At the tip of a 350 A robot welding torch, shielding gas must flow round the wire in an even stream. The nozzle guides it.

Everything is measured from the shoulder where it seats on the torch neck, 27 mm in diameter:
- M24 × 1 male thread, ending at 22 mm.
- A ceramic guard of 21.6 mm reaches to 38 mm.
- A live tip holder of 16 mm reaches to 58 mm.
- The live contact tip is 8 mm thick to 78 mm, then tapers and ends at 86 mm.
- The nozzle must not touch holder or tip, and should just cover the tip's end.
- It faces arc heat and spatter, and loses its heat only through the neck. Operators unscrew it to clean it.
- One per robot, 400 a year plus spares.

Arc heat has to travel back to the thread, so the nozzle is copper, and chrome on it keeps spatter from sticking. It is a plain turned part: drilled, bored and turned from bar.

At 88 mm long it ends 2 mm beyond the contact tip. Outside it continues the neck's 27 mm and tapers over the last 26 mm to 20 mm, for access to the seam.

Inside, a short plain mouth guides it onto the M24 × 1 thread. From 28 mm on, the bore is 22 mm. That fits round the ceramic guard with 0.2 mm a side and leaves 3 mm to the live holder. Beyond the holder it narrows to 16 mm, and the last 12 mm run parallel to steady the gas. There it still clears the 8 mm tip by 4 mm.

The wall is 2.5 mm along the straight part and 2 mm at the gas outlet. It is 1.5 mm at the thread and thinnest at the plain guide before it, 1.3 mm.

The part in FreeCAD (millimetres):

```python
"""Gas nozzle."""

import FreeCAD as App
import Part
from FreeCAD import Vector

NOZZLE_D, NOZZLE_L = 27, 88
NOZZLE_THREAD = 24


def turned(profile):
    """The solid of a profile (r, z) about the z axis."""
    points = [Vector(r, 0, z) for r, z in profile]
    face = Part.Face(Part.makePolygon(points + points[:1]))
    return face.revolve(Vector(0, 0, 0), Vector(0, 0, 1), 360)


NOZZLE_PROFILE = [(NOZZLE_THREAD / 2 + 0.2, 0), (NOZZLE_D / 2, 0), (NOZZLE_D / 2, NOZZLE_L - 26), (10, NOZZLE_L), (8, NOZZLE_L), (8, NOZZLE_L - 12), (11, NOZZLE_L - 30), (11, 28),
                  (NOZZLE_THREAD / 2, 28), (NOZZLE_THREAD / 2, 4), (NOZZLE_THREAD / 2 + 0.2, 4)]

result = turned(NOZZLE_PROFILE)
Part.show(result)
```
